- Carries a zoom camera (3.2 kg, 104 mm square, 226 mm long) out from an upright bench in a tilting turret.
- Datum: the bench's front face and the camera's underside, on the camera's centre line.
- Bench: three 6.6 mm holes at 33 mm pitch, 8 mm below the camera's underside, and two 6 mm dowels at ±16.5 mm.
- Camera: four M5 threads at ±32 mm, 30 and 160 mm in front of the bench, and two 4 mm dowels at +32 mm, 48 and 142 mm in front.
- The camera's rear is 4 mm from the bench.
- As the turret tilts from level to straight down, this part may bend the aim by 0.01° at most.
- Dry nitrogen, -40 to +60 °C. Stray light is unwelcome.
- Yearly need: 40.

Stiffness near the bench decides this part. The camera's weight, 31 N, acts about 117 mm out. Beyond the first screws the camera's own body stiffens the shelf, so the 30 mm before them matter most.

There the shelf is solid, 84 x 16 mm. With about 3,200 N mm of moment it bends 3,200 x 30 / (69,000 x 28,700) rad, or 0.003°. The bolted joint adds some and is to be tested.

Further out a window of 44 x 130 mm saves mass and leaves two rails 20 mm wide under the screws. The shelf ends at 180 mm, past the last screws.

It is milled from 6061 flat bar. The end is tapped and reamed square to the camera's seat, so that the dowels repeat the aim after a camera change. Screw heads are sunk in the underside. Black paint kills reflections.

CAD program (OpenSCAD, mm):

```openscad
// Camera shelf.
//
// The bench's front face is at y = 80 and the camera's underside at z = -58, with x = 0 on the camera's centre line.
// y points to the rear, z up, and x to the right as seen from the front.

$fn = 96;
eps = 0.01;

BENCH_Y = 80;
CAMERA = 104;
CAMERA_DROP = 6;
SHELF_T = 16;
SHELF_L = 180;
SHELF_W = 84;
SHELF_TOP = -CAMERA_DROP - CAMERA / 2;
PITCH = 1;        // M6
CLEARANCE = 5.5;  // M5
DRILL_POINT = 140;

function pair(pitch) = [-pitch / 2, pitch / 2];

// Holes go down from z = 0.

// Clearance hole with a counterbore for the screw's head.
module through_hole(d, thickness, sink_d, sink_depth) {
    translate([0, 0, -thickness - eps])
        cylinder(d = d, h = thickness + 2 * eps);
    translate([0, 0, -sink_depth])
        cylinder(d = sink_d, h = sink_depth + eps);
}

// Blind hole of diameter d, with the rest of the drilled hole and its point below it.
module blind_hole(d, depth, drill_d, drill_depth) {
    point = drill_d / 2 / tan(DRILL_POINT / 2);
    rotate_extrude()
        polygon([
            [0, eps],
            [d / 2, eps],
            [d / 2, -depth],
            [drill_d / 2, -depth],
            [drill_d / 2, -drill_depth],
            [0, -drill_depth - point]
        ]);
}

module tapped_hole(d, depth)
    blind_hole(d, depth, d - PITCH, depth + 2 * PITCH);

module reamed_hole(d, depth)
    blind_hole(d, depth, d - 0.2, depth + 1);

SHELF_MID = -SHELF_TOP + SHELF_T / 2;
SHELF_PITCH = 33;
CAMERA_PITCH = 64;
SHELF_WINDOW_Y = BENCH_Y - SHELF_L / 2 - 6;
SHELF_R = 8;
WINDOW_R = 12;

module shelf_window() {
    translate([0, SHELF_WINDOW_Y])
        offset(r = WINDOW_R)
            square([SHELF_W - 40 - 2 * WINDOW_R, SHELF_L - 50 - 2 * WINDOW_R], center = true);
}

module shelf_outline() {
    hull() {
        for (x = pair(SHELF_W - 2 * SHELF_R))
            translate([x, BENCH_Y - SHELF_L + SHELF_R])
                circle(r = SHELF_R);
        translate([-SHELF_W / 2, BENCH_Y - SHELF_L / 2])
            square([SHELF_W, SHELF_L / 2]);
    }
}

module shelf_holes() {
    // Camera screws, from below
    for (x = pair(CAMERA_PITCH), y = [-80, 50])
        translate([x, y, SHELF_TOP - SHELF_T])
            rotate([180, 0, 0])
                through_hole(CLEARANCE, SHELF_T, 9.5, 6);

    // Screws and pins in the rear face
    rotate([-90, 0, 0]) {
        for (x = [-SHELF_PITCH, 0, SHELF_PITCH])
            translate([x, SHELF_MID, BENCH_Y])
                tapped_hole(6, 14);
        for (x = pair(SHELF_PITCH))
            translate([x, SHELF_MID, BENCH_Y])
                reamed_hole(6, 7);
    }
}

module camera_dowels() {
    for (y = [-62, 32])
        translate([CAMERA_PITCH / 2, y, SHELF_TOP])
            reamed_hole(4, 7);
}

module shelf() {
    difference() {
        translate([0, 0, SHELF_TOP - SHELF_T])
            linear_extrude(height = SHELF_T)
                difference() {
                    shelf_outline();
                    shelf_window();
                }
        shelf_holes();
        camera_dowels();
    }
}

shelf();
```
